- Clamps the outer ring of a motor's front ball bearing against its shoulder, so that the shaft cannot move along its axis.
- Datum: the bearing's rear face, z = 0, on the shaft axis.
- Bearing: 40 mm outside; its outer ring reaches in to 32 mm. The inner ring, 24.4 mm across, turns and must stay free.
- The hub round the bearing lies 0.08 to 0.2 mm below the bearing's face.
- Four tapped M3 holes in the hub on a 48 mm circle, at 45°. The screw heads are 3 mm high and 5.5 mm wide.
- The winding's resin begins at z = 5.6, outside a 42.4 mm circle. Screw heads included, the part must stay clear of it.
- Load: 100 N along the shaft, pushing the bearing at the part.
- Inside the sealed motor, up to 100 °C; 20,000 a year.

This is a flat plate with five holes, so I stamp it from 2 mm DC01 and zinc-plate it. With 3 mm screw heads it reaches z = 5, 0.6 mm short of the resin. A thicker plate would use that gap up.

The 34 mm bore laps the outer ring by 3 mm all round and stays 4.8 mm clear of the inner ring. The outline is a 44 mm square with 5 mm corners. The screws sit in the corners, where a square has room for them: 3.3 mm of metal stays between a hole and the edge.

Because the bearing stands proud of the hub, the plate bears on the ring first and the screws really clamp it. The 100 N is only 25 N a screw. The holes are 3.4 mm, as the plate need not be centred closely.

CAD program (OpenSCAD, mm):

```openscad
// Bearing keeper.

$fn = 96;

keeper_size = 44;
keeper_corner = 5;
keeper_bore = 34;
keeper_t = 2;
keeper_circle = 48;
m3_hole = 3.4;

eps = 0.01;

module rounded_square(size, r) {
    offset(r = r)
        square(size - 2 * r, center = true);
}

module keeper() {
    difference() {
        linear_extrude(height = keeper_t)
            rounded_square(keeper_size, keeper_corner);

        translate([0, 0, -eps])
            cylinder(h = keeper_t + 2 * eps, d = keeper_bore);

        for (k = [0 : 3])
            rotate([0, 0, 45 + k * 90])
                translate([keeper_circle / 2, 0, -eps])
                    cylinder(h = keeper_t + 2 * eps, d = m3_hole);
    }
}

keeper();
```
